One direct-drive unit serves every axis of a drone's camera gimbal, 450 a year, and this is its body. Its front face bolts to a 5 mm disc, 57 mm across, with a 33.02 mm register 1.2 mm deep and four M3 screws on a 40 mm circle that reach 4.2 to 5 mm in. From that face back it holds a 30 x 7 mm bearing at 0, a 50 x 12 mm stator at 9 mm, a pressed-in shield 52 mm across from 23.5 to 28 mm that carries the rear bearing, and at 40 mm a cap; a 3.5 mm lead with its plug already fitted leaves sideways at 36 mm. A hard landing puts 1.2 kN on the front bearing and a 23 N m bending moment on the front face.

The two bearings sit in different parts, so their alignment depends on this body. I turn it from 6061 and bore the front bearing, stator and shield seats in one chucking from the open end.

The outside is 57 mm, flush with the disc. That leaves 3.5 mm of wall round the stator and 2.5 mm round the shield. A lip in front of the bearing stops it going through, and outside the lip a 32.98 mm spigot, 1 mm high, centres the body in the register.

The floor is 6.5 mm thick and takes the four M3 threads. Tipping about the rim, 23 N m puts about 240 N on the most loaded screw, or 48 MPa.

The lead's plug is wider than the lead, so a plain hole wouldn't do. The 5 mm port is milled open to the rim by a 3.6 mm slit, and the finished lead is laid in. A fine groove runs round the outside.

The model, in FreeCAD:

```python
"""Drive housing."""

import FreeCAD as App
import Part
from FreeCAD import Vector
from math import cos, radians, sin

DISC_D = 57
DISC_PCD = 40
DRIVE_L = 40
DRIVE_PORT_Z = 36
DRIVE_PORT_D = 5
DRIVE_SEAM_Z = 22
PORT_SLIT = 3.6  # the port is open to the rim, so that a lead is laid in with its plug on
SHIELD_Z = (23.5, 28)
HOUSING_PROFILE = [(13, -1), (16.2, -1), (16.49, -0.7), (16.49, 0), (28, 0), (28.5, 0.5), (28.5, 39.7), (28.2, DRIVE_L), (26.3, DRIVE_L), (26, 39.7), (26, SHIELD_Z[0]), (25.03, SHIELD_Z[0]),
                   (25.03, 9), (23.5, 9), (23.5, 6.5), (15.3, 6.5), (14.995, 6.2), (14.995, 0), (13, 0)]


def polar(r, angle, centre=(0, 0)):
    return centre[0] + r * cos(radians(angle)), centre[1] + r * sin(radians(angle))


def ring(r, count, start=0):
    return [polar(r, start + 360 * k / count) for k in range(count)]


def revolved(profile):
    points = [Vector(r, 0, z) for r, z in profile]
    face = Part.Face(Part.makePolygon(points + points[:1]))
    return face.revolve(Vector(0, 0, 0), Vector(0, 0, 1), 360)


def rod(start, way, d, length):
    return Part.makeCylinder(d / 2, length, Vector(*start), Vector(*way))


def block(x, y, z):
    """A box between three pairs of coordinates."""
    return Part.makeBox(x[1] - x[0], y[1] - y[0], z[1] - z[0], Vector(x[0], y[0], z[0]))


part = revolved(HOUSING_PROFILE)
for x, y in ring(DISC_PCD / 2, 4, 45):
    part = part.cut(rod((x, y, 0), (0, 0, 1), 3, 7))
part = part.cut(rod((0, 0, DRIVE_PORT_Z), (1, 0, 0), DRIVE_PORT_D, 30))
part = part.cut(block((0, 30), (-PORT_SLIT / 2, PORT_SLIT / 2), (DRIVE_PORT_Z, DRIVE_L)))
seam = Part.makeCylinder(DISC_D, 0.5, Vector(0, 0, DRIVE_SEAM_Z))
seam = seam.cut(Part.makeCylinder((DISC_D - 0.6) / 2, 0.5, Vector(0, 0, DRIVE_SEAM_Z)))
part = part.cut(seam)

result = part.removeSplitter()
Part.show(result)
```
